Beside each calf stands a padded fin. Air cells inside it squeeze the leg, and this part is what they push against. Two per chair, 4,000 a year.

Datum: the front face of the calf rest's back plate (x = 0) and the top of its cross tube (z = 0). The part is held by both; the tube reaches forward to x = 51.

- Two cells, each 130 high and 44 wide, are centred at x = 139 and 185, z = 129. At 0.4 bar they push 460 N sideways together.
- A 23 mm foam cushion is stuck to the outside and reaches x = 266 and z = 286; the part must stay hidden behind it.
- A 12 mm hinge pin with a 17 mm head is pushed outward through the part at (43, 199), and a roller shaft with a 16 mm spacer passes at (48, 104).

The cells bend the part sideways like a shelf fixed at one edge. About the back plate the moment is 460 × 0.162 = 75 N·m. The weld there is 231 mm high.

With 3.04 mm plate the section modulus is 231 × 3.04²/6 = 356 mm³, so the stress is 210 MPa if the tube carries nothing. That is below the 235 MPa of S235, with little to spare, and the weld on the tube helps. The next gauge down, 2.28 mm, would see 373 MPa on the same terms, too much to leave to that weld.

It is laser-cut flat, welded and powder coated. The outline backs nearly all of the cells and, except at its foot by the tube, stays inside the cushion's edge, and its outer corners are rounded at 20 mm so that the foam isn't cut.

Both holes are 28 mm. That passes the pin's head and the shaft's spacer, and leaves the section at the holes no weaker than the weld.

The model, in FreeCAD:

```python
"""Fin blade, drawn where it stands in the chair: the brief's datum is at x = 1297, z = 271.4. y = 0 is the middle of its thickness."""

import math
import FreeCAD as App
import Part
from FreeCAD import Vector


def polar(at, r, angle):
    a = math.radians(angle)
    return Vector(at[0] + r * math.cos(a), 0, at[1] + r * math.sin(a))


PLATE = 3.04
KNEE = (1340, 470)
CALF_SPAN = (240, 528)
CALF_FRONT = 1297
TIE = 25.4
SLEEPER_WIDE = 50.8
CALF_SHAFT = (1345, 375)
CALF_TUBE_AT = (CALF_FRONT + SLEEPER_WIDE / 2, CALF_SPAN[0] + 6 + TIE / 2)


def around(items):
    return zip([items[-1], *items[:-1]], items, [*items[1:], items[0]])


def belt(circles):
    """The face inside a band laid anticlockwise round circles (u, v, r): r = 0 is a corner, and r < 0 a hollow."""
    lean = lambda a, b: math.degrees(math.atan2(b[1] - a[1], b[0] - a[0]) - math.acos((a[2] - b[2]) / math.dist(a[:2], b[:2])))
    edges = []
    for a, b, c in around(circles):
        arrive, leave = lean(a, b), lean(b, c)
        sweep = (leave - arrive) % 360 - 360 * (b[2] < 0)
        if b[2]:
            edges.append(Part.Arc(*(polar(b, b[2], arrive + sweep * t) for t in (0, 0.5, 1))).toShape())
        edges.append(Part.LineSegment(polar(b, b[2], leave), polar(c, c[2], leave)).toShape())
    return Part.Face(Part.Wire(edges))


def cut_plate(thick, outline, *drilled):
    """A flat plate, drawn in the side view about y = 0; drilled: (spots, diameter) pairs."""
    face = belt(outline)
    face.translate(Vector(0, -thick / 2, 0))
    plate = face.extrude(Vector(0, thick, 0))
    for spots, d in drilled:
        for u, v in spots:
            plate = plate.cut(Part.makeCylinder(d / 2, 2 * thick, Vector(u, -thick, v), Vector(0, 1, 0)))
    return plate


low = CALF_TUBE_AT[1] + TIE / 2

result = cut_plate(PLATE, [(CALF_FRONT, low, 0), (1400, low, 0), (1515, 305, 20), (1472, 462, 20), (CALF_FRONT, 502, 0)], ([KNEE, CALF_SHAFT], 28))
Part.show(result)
```
